A drone's camera tilts between the arms of a hollow yoke, which itself rolls on a bearing behind. This is the yoke's lower half.

Datum: centre of the tilt axis; x across, y rearward, z up. The upper half meets it at z = 0.
- Camera: 30.8 mm wide; sweeps to y = 14.1.
- Tilt servo's horn: x = 18.0 to 19.4, 8 (y) x 5 mm.
- Opposite pivot: 9 mm pin, to x = -17.9.
- Roll servo's horn: y = 18.5 to 19.9, 8 (x) x 5 mm.
- Roll bearing: flange 12.8 mm across, y = 20.1 to 21.3, on a 9.2 mm neck; the support's face is at y = 22.9.
- Upper half: 1.1 mm screw holes, 4.4 deep, at (±20, -6.6) and (±8, 18).
- End caps: 8 mm spigots at x = ±24.
- Two leads run from the pin to x = -16.5 at the rear.
- Horns: 0.025 N m each, no play; each has a 5 mm hub, 2 mm long, on its servo's side and a 2.7 mm screw head, 1.2 mm high, on the other.
- 60,000 a year.

Splitting the yoke through both axes lets its halves close round horns, pin and bearing, so nothing has to be threaded in. ABS carries the small torques, and injection moulding forms all the seats from the open side.

Each arm ends in a half drum of 10.2 mm radius, from x = 16.5 to 24, which clears the camera by 1.1 mm. The bridge begins at y = 14.6, behind the camera's sweep. Walls are 1.1 mm.

Cored blocks hold the two horns. Each seat is 2.48 mm deep for half of a 5 mm horn, so the screws squeeze it and take out the play. The tilt horn's block is 3.9 mm thick beside walls of 1.1 mm: if solid, it would sink, slow the moulding and disturb the squeeze. It is therefore cored from below by a pocket 8 mm long (y), from x = 17.6 to 19.3 and up to z = -3.6, which leaves 0.9 to 1.4 mm round it and 1.1 mm under the seat. The roll horn's block is 2.5 mm thick between its front and the bearing's groove, and if solid would sink too: it is cored from below by a pocket 10 mm long (x), from y = 18.3 to 19.1 and up to z = -3.6, which leaves about 0.8 mm before and behind it and 1.1 mm under the seat.

The roll bearing runs in a stepped groove with 0.1 mm of radial play. The horn gives the torque and, having no play, also bears the weight until the servo's shaft has given by 0.1 mm; only then does the bearing carry it. The pin's half bore also has 0.1 mm.

Four 1.4 x 5 screws enter from below through deep wells, with 1.2 mm of plastic under their heads. A notch 7 mm wide at the seam lets the leads out.

The model, in CadQuery:

```python
"""Yoke bottom."""

import math
import cadquery as cq

WALL = 1.2
DRAFT, TAPER = 0.6, 1  # degrees, on walls and on round posts
PLAY = 0.1  # on each side of a running fit
SCREW_CLEAR, SCREW_WELL = 1.6, 3.1  # thread-forming screws
COLLAR_H = 2
SPLINE_TOP = 4.2
HORN_HUB_D, HORN, HORN_T = 5, (8, 5), 1.4
NEST = (2.7, 6.6)  # from the servo's case to both faces of the block that grips its horn
CRUSH = 0.02  # by this the yoke's screws draw each half's seat into its side of a horn
TRUNNION_R, TRUNNION_Z, JOURNAL_R, END_PLAY = (4.6, 6.4), (2.8, 4), 7.6, 0.05  # bearing of pan and roll: radii of neck and flange, the flange's faces, the boss round them
DRUM_R, DRUM_X, CAP_D = 10.2, (16.5, 24), 16
YOKE_Y, YOKE_H = (14.6, 21.4), 8
YOKE_SCREWS = [(20, -6.6), (8, 18)]
PIN_D = 9


def tan(degrees):
    return math.tan(math.radians(degrees))


def both(half):
    """The corners of a half outline and of its mirror image."""
    return [*half, *[(-p[0], *p[1:]) for p in reversed(half) if p[0]]]


def pairs(*spots):
    return [(side * x, y) for x, y in spots for side in (1, -1)]


def outline(corners, inset=0, plane="XY"):
    """A closed wire through the corners (x, y, radius), counter-clockwise, with every side moved in by inset."""
    points = [cq.Vector(*p[:2]) for p in corners]
    ends = []
    for k, corner in enumerate(corners):
        come = (points[k] - points[k - 1]).normalized()
        go = (points[(k + 1) % len(points)] - points[k]).normalized()
        middle = (come + go).normalized()
        inward, turn = cq.Vector(-middle.y, middle.x), math.copysign(1, come.cross(go).z)
        cosine = middle.dot(come)
        tip = points[k] + inward * (inset / cosine)
        r = corner[2] - turn * inset if len(corner) > 2 else 0
        reach = r * math.sqrt(max(1 - cosine ** 2, 0)) / cosine
        ends.append((r, tip - come * reach, tip + inward * (turn * (r / cosine - r)), tip + go * reach))
    wire = cq.Workplane(plane).moveTo(ends[-1][3].x, ends[-1][3].y)
    for r, start, middle, end in ends:
        wire = wire.lineTo(start.x, start.y)
        if r:
            wire = wire.threePointArc((middle.x, middle.y), (end.x, end.y))
    return wire.close()


def pad(u0, u1, v0, v1, start, end):
    """A block from start up to end, narrowing by the draft; it has its drawn size at the end."""
    spread = 2 * (end - start) * tan(DRAFT)
    return (
        cq.Workplane("XY", origin=((u0 + u1) / 2, (v0 + v1) / 2, start))
        .rect(u1 - u0 + spread, v1 - v0 + spread)
        .extrude(end - start, taper=DRAFT)
    )


def peg(spots, d, start, end, draft=0):
    """Round posts from start up to end, d across at the start."""
    return cq.Workplane("XY", origin=(0, 0, start)).pushPoints(spots).circle(d / 2).extrude(end - start, taper=draft)


# the horns' axes start at the servos' cases
TILT_HORN = cq.Plane(origin=(DRUM_X[0] - NEST[0], 0, 0), xDir=(0, 1, 0), normal=(1, 0, 0))
ROLL_Y = YOKE_Y[1] + NEST[0]  # top of the roll servo's case, from the tilt axis
ROLL_HORN = cq.Plane(origin=(0, ROLL_Y, 0), xDir=(-1, 0, 0), normal=(0, -1, 0))


def turned(profile, angle=360):
    """Revolves an outline (radius, height) about the roll axis, downwards from the parting plane."""
    return (
        cq.Workplane("XY", origin=(0, ROLL_Y, 0))
        .polyline([(r, -height) for r, height in profile])
        .close()
        .revolve(angle, (0, 0, 0), (0, 1, 0))
    )


def horn_nest(servo):
    """The seat of a horn, which two half shells clamp in their parting plane, and a well for the horn's screw."""
    length, half = HORN[0] / 2, HORN[1] / 2 - CRUSH
    well = cq.Workplane(servo).workplane(offset=SPLINE_TOP).circle(SCREW_WELL / 2).extrude(HORN_T + 1.6)
    hub = cq.Workplane(servo).workplane(offset=COLLAR_H).circle(HORN_HUB_D / 2 + 0.02).extrude(SPLINE_TOP - COLLAR_H)
    arms = (
        cq.Workplane(servo)
        .workplane(offset=SPLINE_TOP - END_PLAY)
        .polyline(both([(length + 0.02, -half), (length + 0.3, 0), (length + 0.02, half)]))  # wider at the parting, as a lead-in
        .close()
        .extrude(HORN_T + 2 * END_PLAY)
    )
    return well.union(hub).union(arms)


def journal_boss():
    face, root = WALL + END_PLAY, TRUNNION_Z[1] + WALL
    return turned([(0, face), (TRUNNION_R[0], face), (JOURNAL_R, face + 0.15), (JOURNAL_R, root), (0, root)], 180)


def journal():
    """The groove in which two half shells close round a trunnion."""
    (neck, flange), low = [r + PLAY for r in TRUNNION_R], TRUNNION_Z[0] - END_PLAY
    return turned([(0, WALL), (neck + 0.3, WALL), (neck, WALL + 0.3), (neck, low), (flange, low + 0.1), (flange, SPLINE_TOP - 0.1), (0, SPLINE_TOP + 0.1)])


YOKE_PLAN = both([(DRUM_X[0], YOKE_Y[0], 1.2), (DRUM_X[0], -DRUM_R - 1), (DRUM_X[1], -DRUM_R - 1), (DRUM_X[1], YOKE_Y[0] - 0.5, 4), (DRUM_X[1] - 6, YOKE_Y[1], 3)])
YOKE_SIDE = [(0, -YOKE_H), (YOKE_Y[1] - 3, -YOKE_H, 2), (YOKE_Y[1] + 3, 6 - YOKE_H), (YOKE_Y[1] + 3, YOKE_H - 6), (YOKE_Y[1] - 3, YOKE_H, 2), (0, YOKE_H)]
HEAD_WALL = 1.1
YOKE_EXIT = (-16.5, YOKE_Y[1])  # where the camera's leads leave the yoke


def yoke_body(inset=0):
    """The lower half of the yoke; with inset, the room in it."""
    drum = cq.Workplane("YZ").circle(DRUM_R - inset).extrude(30, both=True)
    profile = drum.union(outline(YOKE_SIDE, inset, "YZ").extrude(30, both=True))
    return outline(YOKE_PLAN, inset).extrude(-(DRUM_R + 1), taper=DRAFT).intersect(profile)


top = -(DRUM_R + 1)
front = YOKE_Y[1] - NEST[1] + NEST[0]
screws = pairs(*YOKE_SCREWS)

# blocks that grip the tilt and roll horns, and screw bosses
inside = (
    pad(DRUM_X[0], DRUM_X[0] + NEST[1] - NEST[0], -5.4, 5.4, top, 0)
    .union(pad(-JOURNAL_R - PLAY, JOURNAL_R + PLAY, front, YOKE_Y[1], top, 0))
    .union(peg(screws, SCREW_WELL + 2.3, top, 0, TAPER))
    .intersect(yoke_body(HEAD_WALL / 2))
)

half = (
    yoke_body()
    .cut(yoke_body(HEAD_WALL))
    .union(inside)
    .union(journal_boss())
    .cut(journal())
    .cut(horn_nest(TILT_HORN))
    .cut(horn_nest(ROLL_HORN))
)

half = half.cut(cq.Workplane("YZ", origin=(-DRUM_X[0] - 1.6, 0, 0)).circle(PIN_D / 2 + PLAY).extrude(2.6))
for way in (1, -1):
    half = half.cut(cq.Workplane("YZ", origin=(way * (DRUM_X[1] - 1.5), 0, 0)).circle(CAP_D / 4).extrude(way * 2.5))
half = half.cut(cq.Workplane("XY", origin=(*YOKE_EXIT, -2)).rect(7, 6).extrude(3))

half = half.cut(peg(screws, SCREW_WELL + 0.2, top, -WALL, DRAFT))
half = half.cut(peg(screws, SCREW_CLEAR, -2, 0))

# core the horns' blocks from below, so that their seats don't sink
roof = -HORN[1] / 2 - HEAD_WALL
tilt_pocket = pad(DRUM_X[0] + HEAD_WALL, DRUM_X[0] + NEST[1] - NEST[0] - HEAD_WALL, -HORN[0] / 2, HORN[0] / 2, top, roof)
roll_pocket = pad(-5, 5, front + 0.8, front + 1.6, top, roof)
half = half.cut(tilt_pocket).cut(roll_pocket)

result = half
```
